In each of a motor's two winding heads, six inner coils arch under six outer coils of other phases, with up to 480 V mains behind them. This part keeps the two tiers apart. The inner tier ends at radius 50.7 mm from the motor's axis and the outer begins at 51.6 mm. They face each other from about 13 to 21 mm above the stator stack, except at the middle of each coil, where only one tier passes. The part goes on along the axis after the inner coils and before the outer ones. Lacing and varnish then fix everything, and the heads may reach 140 °C. Needed: 10,000 a year.

Only 0.9 mm lies between the tiers, so this is a job for film. A strip of class F polyester faced with aramid paper is cut on a steel-rule die and rolled hot into a ring.

The film is 0.25 mm thick. With an inner radius of 51.1 mm it clears the inner coils by 0.4 mm, so it slides on over a winding that is never quite round, and it leaves about 0.2 mm to the outer ones.

A width of 8.6 mm covers the whole height over which the arches face each other, when its lower edge stands 12.9 mm above the stack.

The ring stays open by 2°, about 1.8 mm. It can spring to the size of the coils, and it needs no weld. The gap is turned to the middle of a coil, where no second phase lies opposite.

The part in build123d (millimetres):

```python
"""Phase barrier; z runs along the motor's axis, away from the stack, and z = 0 at the lower edge, 12.9 above the stack."""

from functools import cache
from build123d import *

BARRIER_R = 51.1
BARRIER_T = 0.25
BARRIER_W = 8.6
BARRIER_GAP = 2


def shape(corners, plane=Plane.XY):
    """A sketch through corners (x, y), or (x, y, radius) where they are rounded."""
    area = sum(a[0] * b[1] - b[0] * a[1] for a, b in zip(corners, [*corners[1:], corners[0]]))
    with BuildSketch(plane) as sketch:
        Polygon(*[corner[:2] for corner in corners][::1 if area > 0 else -1], align=None)
        for x, y, radius in (corner for corner in corners if len(corner) == 3):
            fillet(sketch.vertices().sort_by_distance((x, y, 0))[0], radius)
    return sketch.sketch


def section(corners):
    """The half section of a round piece through corners (radius, z)."""
    return shape(corners, Plane.XZ)


def ring(bore, outside, start, end):
    return section([(bore / 2, start), (outside / 2, start), (outside / 2, end), (bore / 2, end)])


@cache
def make_phase_barrier():
    with BuildPart() as barrier:
        revolve(ring(2 * BARRIER_R, 2 * (BARRIER_R + BARRIER_T), 0, BARRIER_W), Axis.Z, 360 - BARRIER_GAP)
    return barrier.part


result = make_phase_barrier()
```
